The grip of an underarm crutch stands out from the back of its single main tube. This part carries the grip and passes the hand's load into that tube.

- Main tube: 36 mm outside, aluminium 6061, wall 2.4 mm over the 170° of its back that faces the arm. Where the arm meets it, its centreline is bent to a 280 mm radius, with the bend's hollow side 35° round from the arm. The finished frame is aged and coated as one.
- Datum: a point on the arm's axis, 0.8 mm off the tube's face. The axis rises 28° from square to the tube, and 19° from level in use.
- Load: 1,335 N straight down, 66 mm out from the datum, without permanent set.
- A foam grip is pushed over the arm and must not turn on it. At its slimmest the grip is 41 mm wide and 42 mm deep; it ends 132 mm out.
- A barbed fastener for a 6 mm hole enters from below, 76 mm out.
- 30,000 a year.

The load bends the arm hardest at its lower root, about 75 mm from the hand's middle. A square tube of 32 mm with a 2 mm wall has a section modulus of about 1,990 mm³, so 1,335 N × cos 19° × 75 mm gives 48 MPa there. The square also keeps the grip from turning, which a round tube would not.

At 32 mm the arm is nearly as wide as the 36 mm tube, so its flanks lead the moment into the tube's sides. The material is 6061, like the tube, bought as T4, solution-treated but not yet artificially aged, so that both can be TIG welded and aged together. Annealed stock would not harden in the ageing.

The stock is sawn, then coped to a 19 mm radius on the 28° slant, through the datum. At 18 mm, the radius for a straight tube, the lower corner toward the bend's hollow side would bite 0.2 mm into the tube. The 19 mm cope clears the bend and leaves a gap of about 0.9 mm at most, which the weld fills. The arm runs 118 mm out, leaving 14 mm of foam over its end. The only hole, 6 mm, is in the lower wall, beyond the middle of the hand, where little bending is left.

CAD program (FreeCAD, mm):

```python
"""Grip arm."""

import FreeCAD as App
import Part
from FreeCAD import Vector

COPE_R = 19  # 1 mm more than the main tube's radius, to clear its bend
ARM_RISE = 28
ARM_W = 32
ARM_R = 6
ARM_WALL = 2
ARM_L = 118
ARM_BACK = 18
GRIP_PIN_X = 76
GRIP_PIN_HOLE = 6


def rounded_bar(width, radius):
    bar = Part.makeBox(
        ARM_BACK + ARM_L, width, width, Vector(-ARM_BACK, -width / 2, -width / 2)
    )
    long_edges = [e for e in bar.Edges if abs(e.tangentAt(e.FirstParameter).x) > 0.9]
    return bar.makeFillet(radius, long_edges)


bore = rounded_bar(ARM_W - 2 * ARM_WALL, ARM_R - ARM_WALL)
cope = Part.makeCylinder(
    COPE_R, 3 * ARM_W, Vector(-COPE_R, 0, -3 * ARM_W / 2)
).rotated(Vector(0, 0, 0), Vector(0, 1, 0), ARM_RISE)
grip_pin = Part.makeCylinder(
    GRIP_PIN_HOLE / 2, ARM_W, Vector(GRIP_PIN_X, 0, 0), Vector(0, 0, -1)
)

arm = rounded_bar(ARM_W, ARM_R).cut(bore).cut(cope).cut(grip_pin).removeSplitter()

result = arm
Part.show(result)
```
